Each of a cleaning robot's two pads is turned through a 70:1 worm stage, and this is its large gear: it gives 1.5 N m, 2 N m at peak, at up to 70 rpm in both directions. The motor's shaft carries a brass single-start, right-hand worm of module 0.8, 6.4 mm pitch diameter, 7.2 degrees lead and 20 degrees pressure angle, 31.4 mm from the gear's axis. The gear sits on a knurled 10 mm collar that reaches from 10 mm below the worm's axis to 5.5 mm above it, with a ball bearing at each end, inside a room of 30.6 mm radius, where a corner of the worm bearing's seat comes within 29.4 mm of the gear's axis. It runs in grease, and 100,000 are needed a year.

A single-start worm and 70:1 fix 70 teeth, and with the centre distance a pitch radius of 28.2 mm. At 2 N m the teeth carry 2 / 0.0282 = 71 N. Acetal slides well on greased brass and is light and quiet.

The blank is moulded straight onto the knurled collar, so no key or press fit is needed. The teeth are then hobbed between the shaft's journals and run true to the bearings, whatever the moulding's shrinkage. They lean by the worm's lead angle and are 8 mm wide.

A backlash of 0.16 mm lets the centre distance close by 0.16 / (2 tan 20°) = 0.22 mm before the flanks bind, but the tips meet the roots a little sooner, after 0.25 x 0.8 = 0.2 mm.

For more even cooling the body is hollowed from both sides to a 2.2 mm web, under a rim about 1.8 mm thick below the teeth. Until it is hobbed the rim is solid, 3.6 mm thick, and cools last, so the first blanks must be cut through there and searched for voids where the teeth's roots will lie. Six 1.2 mm ribs on each side keep the rim from tilting under the worm's push.

The model, in build123d:

```python
"""Worm wheel."""

import math
from build123d import *

RIB = 1.2
DRAFT = 1
RIB_DRAFT = 0.6
MODULE, TEETH, WHEEL_W, BACKLASH, PRESSURE_ANGLE = 0.8, 70, 8, 0.16, 20
WORM_PITCH_D = 6.4
LEAD_ANGLE = math.degrees(math.asin(MODULE / WORM_PITCH_D))
WORM_LEAD = math.pi * MODULE / math.cos(math.radians(LEAD_ANGLE))
WHEEL_PITCH_R = TEETH * WORM_LEAD / (2 * math.pi)
WHEEL_R = WHEEL_PITCH_R + MODULE
WORM_ROOT_W = 0.7
TOOTH_W = WORM_ROOT_W + 2.5 * MODULE * math.tan(math.radians(PRESSURE_ANGLE)) - BACKLASH  # the wheel's, on its pitch circle
SHAFT_COLLAR_D = 10


def lean(height, angle=RIB_DRAFT):
    """How far a drafted face moves over a height."""
    return abs(height) * math.tan(math.radians(angle))


def rod(d, z0, z1):
    return Solid.make_cylinder(d / 2, z1 - z0, Plane.XY.offset(z0))


def post(d, root, tip, angle=RIB_DRAFT):
    """A boss or core pin: d across at its tip, wider at its root."""
    return Solid.make_cone(d / 2 + lean(tip - root, angle), d / 2, abs(tip - root), Plane((0, 0, root), z_dir=(0, 0, tip - root)))


def drafted(sketch, root, tip, angle=RIB_DRAFT):
    """The sketch at the root's level, narrowing toward the tip."""
    face = Pos(0, 0, root) * sketch.face()
    return Solid.extrude_taper(face if face.normal_at().Z * (tip - root) > 0 else -face, (0, 0, tip - root), angle)


def rib(x0, x1, y0, y1, root, tip, angle=RIB_DRAFT):
    """A rib or a blade of steel, with these sizes at its tip."""
    more = 2 * lean(tip - root, angle)
    return drafted(Pos((x0 + x1) / 2, (y0 + y1) / 2) * Face.make_rect(x1 - x0 + more, y1 - y0 + more), root, tip, angle)


def hoop(inner, outer, root, tip, angle=RIB_DRAFT):
    """A round wall with these radii at its tip, thicker at its root."""
    more = lean(tip - root, angle)
    return turned((inner - more, root), (outer + more, root), (outer, tip), (inner, tip))


def turned(*points):
    """The (radius, z) outline revolved about z."""
    return Solid.revolve(Face(Wire.make_polygon([(r, 0, z) for r, z in points])), 360, Axis.Z)


def tooth_outline(z):
    """The wheel's involute teeth at a height from its middle; there a gap lies on +x."""
    across = math.atan(math.tan(math.radians(PRESSURE_ANGLE)) / math.cos(math.radians(LEAD_ANGLE)))
    base_r, root_r = WHEEL_PITCH_R * math.cos(across), WHEEL_PITCH_R - 1.25 * MODULE
    involute = lambda a: math.tan(a) - a
    half = lambda r: TOOTH_W / (2 * WHEEL_PITCH_R) + involute(across) - involute(math.acos(base_r / r))
    spot = lambda r, a: Vector(r * math.cos(a), r * math.sin(a), z)
    edges, step = [], 2 * math.pi / TEETH
    for k in range(TEETH):
        middle = (k + 0.5) * step + z * math.tan(math.radians(LEAD_ANGLE)) / WHEEL_PITCH_R
        rise, fall = ([spot(r, middle + side * half(r)) for r in (root_r, WHEEL_PITCH_R, WHEEL_R)] for side in (-1, 1))
        edges += [Edge.make_three_point_arc(*rise), Edge.make_line(rise[-1], fall[-1]), Edge.make_three_point_arc(*fall[::-1]),
                  Edge.make_line(fall[0], spot(root_r, middle + step - half(root_r)))]
    return Wire(edges)


def wheel_body(rim):
    """Hub, web and ribs inside a rim; z = 0 is the wheel's middle."""
    inner, hub = WHEEL_R - 3.6, SHAFT_COLLAR_D / 2 + 2.4
    with BuildPart() as wheel:
        add(rim)
        for side in (1, -1):
            add(hoop(hub, inner, side * WHEEL_W, side * 1.1, 2), mode=Mode.SUBTRACT)
            add(post(2 * hub - 1, 0, side * (WHEEL_W / 2 + 0.8), 2))
            with PolarLocations(0, 6):
                add(rib(hub - 1, inner + 1, -RIB / 2, RIB / 2, 0, side * (WHEEL_W / 2 - 0.6), DRAFT))
        add(rod(SHAFT_COLLAR_D, -WHEEL_W, WHEEL_W), mode=Mode.SUBTRACT)
    return wheel.part


with BuildPart() as wheel:
    add(wheel_body(Solid.make_loft([tooth_outline(-WHEEL_W / 2), tooth_outline(WHEEL_W / 2)], ruled=True)))

result = wheel.part
```
